A robot's elbow is driven by a crank at its shoulder. This part takes the torque from a pinion to the crank, while another shaft passes through it. Distances run along the axis from the crank's face.

- Crank: 130 mm pilot bore, 4 deep; ten M12 and two 12 mm dowels share a 107 circle at 30° steps, dowels opposite each other.
- Two taper rollers 130 × 180 × 32, at 17 to 49 and 57 to 89; a loose ring fills 0 to 17 and sets them.
- Pinion: module 4, 15 teeth, shift +0.3, 180 mm away, teeth from 91 to 148.5.
- Inner shaft: 79 mm, running in a bearing 80 × 110 × 20 at 124 to 144, with a seal 80 × 100 × 10 at 110 to 120.
- Torque 2,090 N m, peak 6,250; 120°/s, in oil.
- Teeth cannot be ground; hardening adds 0.1% and 0.07 mm of run-out.
- 300 a year.

Gear and hollow shaft are one piece, so no joint has to pass 6,250 N m between them. The steel is 16MnCr5: turned, drilled, hobbed, with case-hardened teeth and ground bearing seats.

The gear has 75 teeth of module 4, which gives 5:1 on the 180 mm centres. Its shift of -0.3 answers the pinion's +0.3. The face is 55 mm wide, and the peak tooth force is 6,250 / 0.15 = 42 kN. As nobody can grind the flanks, each tooth is hobbed 0.16 mm thin, so it still runs free after growth and run-out.

The shaft is 130 mm outside for its bearings and 84 inside, clear of the 79 mm shaft. Torsion there is only 18 MPa; the 23 mm wall is there for the M12 threads, which keep 5.5 mm of metal on each side. The bore steps up to 100 and 110 mm inside the gear for seal and bearing. A 146 mm shoulder locates the inner taper roller.

CAD program (FreeCAD, mm):

```python
"""Crank gear. The crank's face is at z = -90."""

import math

import FreeCAD as App
import Part
from FreeCAD import Vector


class Gear:
    def __init__(self, module, teeth, shift=0):
        self.module = module
        self.teeth = teeth
        self.shift = shift


def polar(radius, angle, z=0):
    return Vector(radius * math.cos(math.radians(angle)), radius * math.sin(math.radians(angle)), z)


def ring(circle, count, start=0, z=0):
    """The places on a bolt circle."""
    return [polar(circle / 2, start + 360 * k / count, z) for k in range(count)]


def thinning(gear):
    """How thin a gear's teeth are hobbed: room for the quench to grow it, and to draw it out of round."""
    return round(2 * math.tan(math.radians(20)) * (QUENCH_GROWTH * gear.module * gear.teeth / 2 + QUENCH_RUNOUT), 2)


def tip(gear):
    return gear.module * (gear.teeth + 2 + 2 * gear.shift)


STOCK = 3
THREAD_PITCH = {12: 1.75}
TIGHT = 0.02
QUENCH_GROWTH = 0.001
QUENCH_RUNOUT = 0.07
ARM_GEAR = Gear(4, 75, -0.3)
CRANK_TEETH = (2, 57)
CRANK_NEAR = -90
CRANK_CIRCLE = 107
UP = Vector(0, 0, 1)


def spun(points):
    """A solid of revolution about z through points (r, z)."""
    corners = [Vector(r, 0, z) for r, z in points]
    return Part.Face(Part.makePolygon(corners + corners[:1])).revolve(Vector(0, 0, 0), UP, 360)


def contour(steps, hollow=False):
    """Points (r, z) along steps (z, (d, to z), (d, to z), ...), with a chamfer on each edge."""
    z, points, sign = steps[0], [], -1 if hollow else 1
    radii = [d / 2 for d, _ in steps[1:]]
    for k, (r, (_, end)) in enumerate(zip(radii, steps[1:])):
        drops = [sign * (r - radii[k - 1]) if k else 9, sign * (r - radii[k + 1]) if k + 1 < len(radii) else 9]
        c0, c1 = (min(1, (end - z) / 4) if drop > 1.2 else 0 for drop in drops)
        points += [(r - sign * c0, z), (r, z + c0), (r, end - c1), (r - sign * c1, end)]
        z = end
    return [p for k, p in enumerate(points) if not k or p != points[k - 1]]


def flank(gear):
    """Points (radius, angle from the tooth's middle) up one involute flank, from the root to the tip."""
    m, pressure = gear.module, math.radians(20)
    pitch = m * gear.teeth / 2
    base, root = pitch * math.cos(pressure), pitch - (1.25 - gear.shift) * m
    half = (math.pi / 2 + 2 * gear.shift * math.tan(pressure) - thinning(gear) / m) / gear.teeth + math.tan(pressure) - pressure
    points = []
    for k in (0, 0.5, 1):
        r = root + (tip(gear) / 2 - root) * k ** 1.5
        a = math.acos(base / r)
        points.append((r, math.degrees(half - math.tan(a) + a)))
    return points


def tooth_gaps(gear, z0, z1):
    """The gaps between the teeth of a spur gear that has a tooth on x; they run out beyond the tip and both ends."""
    points, step = flank(gear), 360 / gear.teeth
    z = z0 - 1
    near = [polar(r, a, z) for r, a in points]
    far = [polar(r, step - a, z) for r, a in points]
    beyond, angle = tip(gear) / 2 + gear.module, points[-1][1]
    edges = [
        Part.Arc(*near).toShape(),
        Part.Arc(near[0], polar(points[0][0], step / 2, z), far[0]).toShape(),
        Part.Arc(*far).toShape(),
    ]
    edges += Part.makePolygon([far[-1], polar(beyond, step - angle, z), polar(beyond, angle, z), near[-1]]).Edges
    gap = Part.Face(Part.Wire(edges)).extrude(Vector(0, 0, z1 - z0 + 2))
    return [gap.rotated(Vector(0, 0, 0), UP, k * step) for k in range(gear.teeth)]


def drilled(points, d, depth, drill, drill_depth):
    """Holes upward from points, with a smaller drill's hole beyond depth."""
    tool = spun([(0, -2 * STOCK), (d / 2, -2 * STOCK), (d / 2, depth), (drill / 2, depth),
                 (drill / 2, drill_depth), (0, drill_depth + 0.3 * drill)])
    return [tool.translated(p) for p in points]


def reamed(points, d, depth):
    return drilled(points, d, depth, ream_drill(d), depth + 1)


def tapped(points, d, depth):
    pitch = THREAD_PITCH[d]
    return drilled(points, d, depth, tap_drill(d, pitch), depth + 2.5 * pitch)


def tap_drill(d, pitch):
    return round(d - pitch + 0.01, 1) if d - pitch <= 13 else d - pitch


def ream_drill(d):
    return round(d) - (0.2 if d <= 13 else 0.5)


CRANK_DOWELS = ring(CRANK_CIRCLE, 2, 90, CRANK_NEAR - 4)
CRANK_SCREWS = [p for k, p in enumerate(ring(CRANK_CIRCLE, 12, 0, CRANK_NEAR - 4)) if k not in (3, 9)]
INNER_CUP = CRANK_TEETH[1] - 23  # where the inner shaft's bearing begins


def make_crank_gear():
    outside = contour((CRANK_NEAR - 4, (130 + TIGHT, -1), (146, CRANK_TEETH[0]), (tip(ARM_GEAR), CRANK_TEETH[1])))
    inside = contour((CRANK_NEAR - 4, (84, INNER_CUP - 14), (100, INNER_CUP), (110, CRANK_TEETH[1])), True)
    piece = spun(outside + inside[::-1])
    piece = piece.cut(tapped(CRANK_SCREWS, 12, 28) + reamed(CRANK_DOWELS, 12, 18))
    return piece.cut(tooth_gaps(ARM_GEAR, *CRANK_TEETH))


result = make_crank_gear()
Part.show(result)
```
